A battery's management board loses about 6 W at 50 A, mostly in one bank of transistors. Even that heat out from below. Origin: board centre.

The board is 120 x 70. Screws of 2.9 pass it at (±46, ±31.25) and go on into four plastic seats under your part. A soft insulating pad lies between board and part, squeezed to 0.5. Cell holders leave about 3.7 free beneath.

Soldered leads stick out under the board at (–25, –22), (14, –22), (8, 24) and (48, 17), and a pair of thinner ones, 4.6 apart across the board, has its middle at (40, –16.3). They carry up to 54.6 V, and your part must stay at least 7 mm from these five points.

The part sits inside the sealed case, beside wires that must not be cut. Quantity: 30,000 a year.

Spreading heat sideways calls for a metal sheet, and a flat blank is all the space needs. I use aluminium 5052-H32, 1.52 thick, stamped in one die and tumbled so that no burr cuts the pad or a wire.

It measures 102 x 72, enough to take in all four screws with at least 3 mm of metal outside each 3.2 hole. The same screws clamp board, pad and sheet to the seats.

Round each single lead, and round the thin pair together, I open a 15 mm hole. Its edge is then 7.5 from the point given, and at the pair 5.2 from the centre of either lead. The opening at (48, 17) runs out through the sheet's end, which is simpler than leaving a thin strip there. Elsewhere the metal between openings and edges is 3 mm or more, so the blank stays flat in the die.

The model, in FreeCAD:

```python
"""Heat spreader."""

import FreeCAD as App
import Part
from FreeCAD import Vector

SIDES = -1, 1
CLEAR = 3.2
PITCH = 23
BOARD_HOLES = (4 * PITCH, 62.5)
SPREADER = (102, 72)
SPREADER_T = 1.52
SPREADER_RELIEF = 15
LEAD_PADS = {"GND": ("J5", -25, -22), "P-": ("J6", 14, -22), "B+": ("J7", 8, 24), "P+": ("J8", 48, 17)}
CHARGE_PADS = (40, -14)


def sheet(length, width, thickness, corner=2, holes=()):
    """A flat piece with round corners; holes are (x, y, diameter)."""
    flat = Part.makeBox(length, width, thickness, Vector(-length / 2, -width / 2, 0))
    flat = flat.makeFillet(corner, [e for e in flat.Edges if e.BoundBox.ZLength > thickness / 2])
    for x, y, d in holes:
        flat = flat.cut(Part.makeCylinder(d / 2, thickness, Vector(x, y, 0)))
    return flat


def board_holes():
    return [(a * BOARD_HOLES[0] / 2, b * BOARD_HOLES[1] / 2, CLEAR) for a in SIDES for b in SIDES]


thickness = SPREADER_T
relief = SPREADER_RELIEF

reliefs = [(x, y, relief) for _, x, y in LEAD_PADS.values()] + [(CHARGE_PADS[0], CHARGE_PADS[1] - 2.3, relief)]

result = sheet(*SPREADER, thickness, holes=board_holes() + reliefs)
Part.show(result)
```
